The rail-mounted controls of a warehouse cart need a carrier plate that comes out as one unit.

- It carries a 35 mm top-hat rail, 290 mm long, fixed by two M4 screws 240 mm apart.
- The devices on the rail weigh 1.9 kg together and are 88 mm deep across the rail.
- It stands on bought rubber mounts, 15 mm in diameter with M4 threads, which can go anywhere on the floor below. They keep the shocks of rail joints from the electronics.
- The free strip of floor is 101 mm wide, between a partition and a gearbox. About 340 mm of its length is usable.
- The screws are reached from above only.
- The cart runs indoors, in dust. 200 are built a year.

Everything has to be screwed from above, so the plate must hold its own threads; nuts underneath could not be held. At 4 mm thick it gives an M4 screw one diameter of thread. Mild steel S235, laser-cut, tapped and zinc-plated, is enough for 1.9 kg.

The strip is 101 mm wide. A plate of 92 mm covers the 88 mm devices and leaves about 4 mm on each side for the rubber to move. Its length is 330 mm, 20 mm more than the rail at each end. That leaves room for the mounts' screws beyond the devices, where a screwdriver reaches them.

The four 4.5 mm holes sit 8 mm in from the edges, so each 15 mm mount lies just within the plate. The corners have a 5 mm radius. Two tapped M4 holes, 240 mm apart on the centre line, take the rail.

The part in build123d (millimetres):

```python
"""Control panel."""

from functools import cache
from typing import NamedTuple
from build123d import *

PANEL_T = 4
CONTROL_PANEL = (330, 92)
DIN_SCREWS = 240
DOWN = (0, 0, -1)
COARSE = {3: 0.5, 4: 0.7, 5: 0.8, 6: 1, 8: 1.25, 10: 1.5, 12: 1.75}
CLEAR = {3: 3.4, 4: 4.5, 5: 5.5, 6: 6.6, 8: 9, 10: 11, 12: 13.5}
TAP_DRILL = {3: 2.5, 4: 3.3, 5: 4.2, 6: 5, 8: 6.8, 10: 8.5, 12: 10.2}


class Bore(NamedTuple):
    """A drilled hole. With a pitch it is tapped; a blind one is drilled on by `extra` and ends in the drill's point."""
    at: tuple
    along: tuple
    d: float
    depth: float
    pitch: float = 0
    extra: float = 0
    sink: float = 0
    reamed: bool = False

    @property
    def drill(self):
        if self.pitch:
            return TAP_DRILL[self.d] if COARSE.get(self.d) == self.pitch else self.d - self.pitch
        return round(self.d - (0.2 if self.d < 13 else 0.5), 1) if self.reamed else self.d


def grid(dx, dy, x=0, y=0):
    """The corners of a rectangle about (x, y); its two ends if one side is 0."""
    return [(x + i, y + j) for i in sorted({-dx / 2, dx / 2}) for j in sorted({-dy / 2, dy / 2})]


def tapped(m, spots, top, depth=None, pitch=None):
    """Through holes down from the face z = top."""
    return [Bore((*p, top), DOWN, m, depth or top, pitch or COARSE[m]) for p in spots]


def drill(bores):
    for b in bores:
        r = b.d / 2
        mouth = [(b.sink / 2, 0), (r, b.sink / 2 - r)] if b.sink else [(r, 0)]
        end = b.depth + b.extra
        if b.extra:
            floor = ([(r, b.depth), (b.drill / 2, b.depth)] if b.drill < b.d else []) + [(b.drill / 2, end), (0, end + 0.3 * b.drill)]
        else:
            floor = [(r, end), (0, end)]
        revolve(Plane(b.at, z_dir=b.along) * outline([(0, 0), *mouth, *floor]), Axis(b.at, b.along), mode=Mode.SUBTRACT)


def outline(points, plane=Plane.XZ):
    with BuildSketch(plane) as face:
        with BuildLine():
            Polyline(*points, close=True)
        make_face()
    return face.sketch


def corners(size, x=0, y=0):
    """Where a panel stands on its mounts."""
    return grid(size[0] - 16, size[1] - 16, x, y)


CONTROL_PANEL_BORES = tapped(4, grid(DIN_SCREWS, 0), PANEL_T)


def panel(size, bores):
    with BuildPart() as sheet:
        with BuildSketch():
            RectangleRounded(*size, 5)
            with Locations(*corners(size)):
                Circle(CLEAR[4] / 2, mode=Mode.SUBTRACT)
        extrude(amount=PANEL_T)
        drill(bores)
    return sheet.part


@cache
def make_control_panel():
    return panel(CONTROL_PANEL, CONTROL_PANEL_BORES)


result = make_control_panel()
```
